- Middle third of a vehicle's load floor; it comes off for access to the drives.
- Datum: the panel's centre, x across, y along.
- Side walls at x ±375. Equal panels follow before and behind, at a pitch of 444.
- It rests on foam over ledges 30 wide along the walls, 30 mm cross tubes at y ±222 and bulkhead edges at x ±257.5.
- M6 threads at (±359, ±42) and (±359, ±200). More at (±72, ±222) and (±216, ±222), shared with the neighbouring panels. Screw heads are 13.6 across.
- Load: 200 kg, possibly all on this panel.
- Boots, mud, blood, hosing; bare hands on the edges.
- 50 a year.

People lift this panel by hand, so I want it light and rustproof: 3 mm aluminium 5052-H32, laser cut and painted.

The largest unsupported field is 414 x 510, between tubes and bulkheads. With 200 kg spread over it, the pressure is 0.0093 MPa and the stress about 0.38 x 0.0093 x 414² / 3² = 67 MPa, a good third of what the alloy yields at. Loads on a small foot are still to be tested.

The panel measures 744 x 442, leaving 3 mm at each wall and 2 mm between panels. Its seam screws stand in those gaps. Eight notches in the edges let them through, and each head clamps both neighbours, which saves a second row. The eight holes along the sides are 7.5, generous for M6, because the threads sit in a welded frame.

The outline is chamfered 0.5 on both faces on the router, for the hands that carry it. The chamfer runs through the eight notches too. On the straight edges alone, it would leave nearly 10 mm of sharp rim on each face of every notch, which can cut a bare hand. A 6 mm chamfer cutter fits into them, and 2.5 mm of flat remains round each notch under the screw's head. The upright corners at the notches' mouths, which a chamfer on the faces doesn't reach, are laser cut to a radius of 1.

The part in build123d (millimetres):

```python
"""Middle panel."""

from build123d import *

HALF_W = 380
ARMOUR_T = 5
EDGE_BREAK = 0.5  # chamfer on both faces of the plates that a hand or the casualty meets; small pieces are tumbled instead
WALL_X = HALF_W - ARMOUR_T
DECK_T = 3
PANEL_PITCH = 444  # three deck panels
PANEL_W, PANEL_L, PANEL_R, PANEL_HOLE = 2 * WALL_X - 6, PANEL_PITCH - 2, 5, 7.5
NOTCH_R = 1  # rounds the upright corners at the mouths of the seam's notches
PANEL_YS = (-PANEL_PITCH, 0, PANEL_PITCH)
CROSS_Y = PANEL_PITCH / 2
DECK_SCREW_X, LOOP_SCREW_Y, DECK_SCREW_Y, END_SCREW_Y, SEAM_XS = 359, 42, 200, 651, (-216, -72, 72, 216)
PANEL_HOLES = [(s * DECK_SCREW_X, t * y) for s in (1, -1) for t in (1, -1) for y in (LOOP_SCREW_Y, DECK_SCREW_Y)]
SIDE_SCREWS = [(x, centre + y) for centre in PANEL_YS for x, y in PANEL_HOLES]
END_SCREWS, SEAM_SCREWS = ([(x, t * y) for t in (-1, 1) for x in SEAM_XS] for y in (END_SCREW_Y, CROSS_Y))
DECK_SCREWS = SIDE_SCREWS + END_SCREWS + SEAM_SCREWS
UP = (Align.CENTER, Align.CENTER, Align.MIN)


def rod(d, z0, z1, points=((0, 0),), mode=Mode.ADD):
    """Cylinders along Z on the open part."""
    with Locations(*[(x, y, min(z0, z1)) for x, y in points]):
        Cylinder(d / 2, abs(z1 - z0), align=UP, mode=mode)


def bore(d, z0, z1, points=((0, 0),)):
    rod(d, z0, z1, points, Mode.SUBTRACT)


def break_outline(plate):
    """Chamfers the outline of a flat piece on both faces."""
    faces = plate.faces().filter_by(Axis.Z)
    chamfer([edge for face in faces for edge in face.outer_wire().edges()], EDGE_BREAK)


centre = 0

with BuildPart() as panel:
    with BuildSketch():
        RectangleRounded(PANEL_W, PANEL_L, PANEL_R)
    extrude(amount=DECK_T)
    bore(PANEL_HOLE, 0, DECK_T, [(x, y - centre) for x, y in DECK_SCREWS if abs(y - centre) <= CROSS_Y])
    uprights = panel.edges().filter_by(Axis.Z).group_by(Axis.Y)
    fillet([edge for row in (uprights[0], uprights[-1]) for edge in row.sort_by(Axis.X)[1:-1]], NOTCH_R)  # the outermost belong to the panel's round corners
    break_outline(panel)  # after the notches, so that their rims are broken too

result = panel.part
```
